Customers pull small servos out by their leads. Design the piece that holds the lead where it leaves the case and keeps it from bending sharply there.

The lead is a flat ribbon of three 1.2 mm wires, 3.6 x 1.2 mm overall. It passes through a notch in the case's 1.5 mm end wall. The notch is 5.6 mm wide at its open top and 2.8 mm deep, and its sides lean inward by 3° toward the bottom. A flat rim closes the top when the case is screwed together, but only over the outer 0.85 mm of the wall; behind that it is cut back by 0.9 mm. The ribbon runs through the middle of the notch. It is threaded through your piece before it is soldered.

Outside the wall there is 5 mm of room, inside it 2 mm. The lead must stand a 10 N pull. Outdoor use, with sun. 100,000 a year.

The piece has to grip, bend and stand sunlight, so I mould it in EPDM. It parts through the middle of the lead, and a slide forms the slot for the wires.

The neck follows the notch's leaning sides but is 3.1 mm high, so the closing rim squeezes its outer 0.85 mm by 0.3 mm and tightens it on the ribbon there. The slot is 3.4 x 1.0 mm, 0.2 mm under the ribbon each way, so it grips even before that. Whether the grip holds 10 N is to be tested.

Flanges of 6.6 x 4.0 mm stand on both sides of the wall, each 0.9 mm thick. They are larger than the notch, so they hold the piece against a pull or a push. Against a pull the inner one bears only beside and below the notch, as the rim above is cut back. A tapered tail runs 3 mm on from the outer flange and spreads the bend. In all it stands 3.9 mm out of the wall.

CAD program (CadQuery, mm):

```python
"""Strain relief. z = 0 is the middle of the lead; x = 0 is the case's outer face."""

import math

import cadquery as cq

SHUT_OFF = 3
WALL = 1.5
NOTCH_W, NOTCH_H = 5.6, 2.8  # for the strain relief
WIRE_D = 1.2
RELIEF_FLANGE, RELIEF_FLANGE_T, RELIEF_TAIL = (6.6, 4.0), 0.9, 3
WIRE_GRIP, RELIEF_SQUEEZE = 0.2, 0.3  # its slot is narrower than the lead, and the closed case squeezes its neck


def notch_outline(height=NOTCH_H):
    """The neck's outline; it hangs down from y = 0, wide end up."""
    top = NOTCH_W / 2
    bottom = top - height * math.tan(math.radians(SHUT_OFF))
    return cq.Sketch().polygon([(-top, 0), (-bottom, -height), (bottom, -height), (top, 0), (-top, 0)])


def rounded_rectangle(width, height, radius):
    return cq.Sketch().rect(width, height).vertices().fillet(radius)


neck_height = NOTCH_H + RELIEF_SQUEEZE
relief = (
    cq.Workplane("YZ", origin=(0, 0, neck_height / 2))
    .placeSketch(notch_outline(neck_height))
    .extrude(WALL)
)

for x in (WALL, -RELIEF_FLANGE_T):
    flange = (
        cq.Workplane("YZ", origin=(x, 0, 0))
        .placeSketch(rounded_rectangle(*RELIEF_FLANGE, 0.6))
        .extrude(RELIEF_FLANGE_T)
    )
    relief = relief.union(flange)

tail = (
    cq.Workplane("YZ", origin=(-RELIEF_FLANGE_T, 0, 0))
    .placeSketch(rounded_rectangle(NOTCH_W + 0.2, NOTCH_H + 0.4, 1.2))
    .extrude(-RELIEF_TAIL, taper=4)
)
ribbon = (
    cq.Workplane("YZ")
    .slot2D(3 * WIRE_D - WIRE_GRIP, WIRE_D - WIRE_GRIP)
    .extrude(2 * RELIEF_TAIL, both=True)
)

result = relief.union(tail).cut(ribbon)
```
